Each wing of a drone slides onto two tubes in its body, and its foam end needs a hard face there. Design that face: two per aircraft, 800 a year, one shape for both sides. It shows and gets damp with dew.

All sizes in mm, from the trailing edge (y, aft) and the flat underside (z). The foam's end is 360 long and 34 thick, and the face should match it.

Passing through and glued in: two sleeves, 13.0 diameter at (-195, 9.5) and 9.0 at (-100, 7.5). A carbon strip, 8 high and 2 thick, ends here at y -274, standing on the underside; it is swept 16.6° to the span and reaches 2.6 in. At 5 g it pushes down with 19 N. A knurled M3 nut with a 4.2 barrel, made for 3 mm wood, sits at (-240, 15) and draws the wing home. A servo socket, 10.4 x 4, stands out of the body and enters freely at (-176, 5).

The nut is made for 3 mm wood, and that thickness also gives the sleeves a firm edge, so the rib is 3 mm birch plywood. It is laser-cut to the wing's own section and painted against dew. A flat piece turns over, so one shape serves both wings.

The sleeve holes are 13.1 and 9.1 mm, close enough to glue and to set the sleeves' spacing. Both leave 2.95 mm of wood below them.

The strip enters a notch open at the bottom, 8 mm high. It is 3 mm wide, because the strip crosses the rib at an angle. The 19 N pushes toward the open side, so glue has to hold it: two faces of 8 × 2.6 mm give 0.46 MPa.

The socket passes through a round-ended slot 4.8 mm high, with 0.4 mm free above and below. Two long windows, 54 x 16 and 44 x 9 mm, lighten the rib where nothing passes.

CAD program (FreeCAD, mm):

```python
"""Root rib. It carries both sleeves and the spar's end.

It is drawn lying flat: y (aft) runs along the program's X, and z (up) along its Y. In the functions, x is the distance outboard from the foam's end.
"""

import FreeCAD as App
import Part
from FreeCAD import Vector
from math import atan2, cos, degrees, radians, tan

SPAN = 1500
BODY_W = 260
PLY = 3
PLAY = 0.2  # between tube and sleeve; the other fits take a share or a multiple of it
FIN_T = 2
CORE_X = BODY_W / 2 + PLY
CORE_L = SPAN / 2 - FIN_T - PLY - CORE_X
ROOT = (360, 34, 9)  # chord, thickness, height of the leading edge
TIP = (120, 14, 5)
EDGE_T = 5  # thickness of the trailing edge
LAND = 12  # level strip on top, along the trailing edge
CREST_AT, FLAT_TO, SPAR_AT = 0.7, 0.88, 0.76  # shares of the chord, from the trailing edge
FRONT_SPAR = (2, 8, 634)  # carbon strip: wide, high, long
MAIN_JOINER = (-195, 9.5, 12, 700)  # y, height over the wing's underside, diameter, length
REAR_JOINER = (-100, 7.5, 8, 400)
SLEEVE_WALL = 0.4
RETAINER = (-240, 15)  # y, height
LEAD_HOLE = (-176, 5)  # y, height
ROOT_SOCKET = (10.4, 4, 18)
ROOT_WINDOWS = ((-313, 15, 54, 16), (-138, 10, 44, 9))  # y, height, length, width
BLIND_NUT_D = 4.2


def tapered(x):
    """Chord, thickness and leading-edge height of the wing at x."""
    return [root + (tip - root) * x / CORE_L for root, tip in zip(ROOT, TIP)]


def section_curves(x):
    """Bezier points (y, z) of the reflexed section at x: back, brow and chin, from the trailing edge round to the flat underside."""
    chord, thick, nose = tapered(x)
    crest, lead = (-CREST_AT * chord, thick), (-chord, nose)
    return (((-LAND, EDGE_T), (-LAND - 0.1 * chord, EDGE_T), (-0.45 * chord, thick), crest),
            (crest, (-0.88 * chord, thick), (-chord, nose + 0.45 * (thick - nose)), lead),
            (lead, (-chord, 0.35 * nose), (-0.96 * chord, 0), (-FLAT_TO * chord, 0)))


def wing_section(x):
    """The wing's outline at x, as a face."""
    curves = section_curves(x)
    corners = [Vector(*p, 0) for p in (curves[-1][-1], (0, 0), (0, EDGE_T), curves[0][0])]
    splines = []
    for points in curves:
        bezier = Part.BezierCurve()
        bezier.setPoles([Vector(*p, 0) for p in points])
        splines.append(bezier.toBSpline())
    # back, brow and chin run smoothly into each other: one curve
    outline = splines[0]
    for spline in splines[1:]:
        outline.join(spline)
    edges = [Part.makeLine(a, b) for a, b in zip(corners, corners[1:])]
    return Part.Face(Part.Wire(edges + [outline.toShape()]))


SPAR_SWEEP = degrees(atan2(SPAR_AT * (ROOT[0] - TIP[0]), CORE_L))


def spar_y(x):
    return -SPAR_AT * tapered(x)[0]


def spar_notch(x, thick):
    """The notch for the spar in a rib whose middle lies at x."""
    wide = (FRONT_SPAR[0] + PLAY / 4) / cos(radians(SPAR_SWEEP)) + thick * tan(radians(SPAR_SWEEP))
    return Part.makeBox(wide, 2 * FRONT_SPAR[1], thick, Vector(spar_y(x) - wide / 2, -FRONT_SPAR[1], 0))


def sleeve_size(joiner):
    """Outside diameter and length of a joiner's sleeve."""
    return joiner[2] + PLAY + 2 * SLEEVE_WALL, joiner[3] / 2 - BODY_W / 2 + 1


def sleeve_hole(joiner):
    """(y, z, diameter) of the hole that carries a sleeve in a rib."""
    return *joiner[:2], sleeve_size(joiner)[0] + PLAY / 2


def slot(y, z, length, width):
    """A slot through the rib, centred at (y, z), with its overall length along y."""
    r = width / 2
    h = length / 2 - r
    a, b = Vector(y - h, z - r, 0), Vector(y + h, z - r, 0)
    c, d = Vector(y + h, z + r, 0), Vector(y - h, z + r, 0)
    wire = Part.Wire([
        Part.makeLine(a, b),
        Part.Arc(b, Vector(y + h + r, z, 0), c).toShape(),
        Part.makeLine(c, d),
        Part.Arc(d, Vector(y - h - r, z, 0), a).toShape(),
    ])
    return Part.Face(wire).extrude(Vector(0, 0, PLY))


rib = wing_section(0).extrude(Vector(0, 0, PLY))

cutouts = [spar_notch(-PLY / 2, PLY)]
for y, z, d in (sleeve_hole(MAIN_JOINER), sleeve_hole(REAR_JOINER), (*RETAINER, BLIND_NUT_D)):
    cutouts.append(Part.makeCylinder(d / 2, PLY, Vector(y, z, 0)))
lead_width = ROOT_SOCKET[1] + 4 * PLAY
cutouts.append(slot(*LEAD_HOLE, ROOT_SOCKET[0] + lead_width, lead_width))
for y, z, length, width in ROOT_WINDOWS:
    cutouts.append(slot(y, z, length, width))

result = rib.cut(cutouts)
Part.show(result)
```
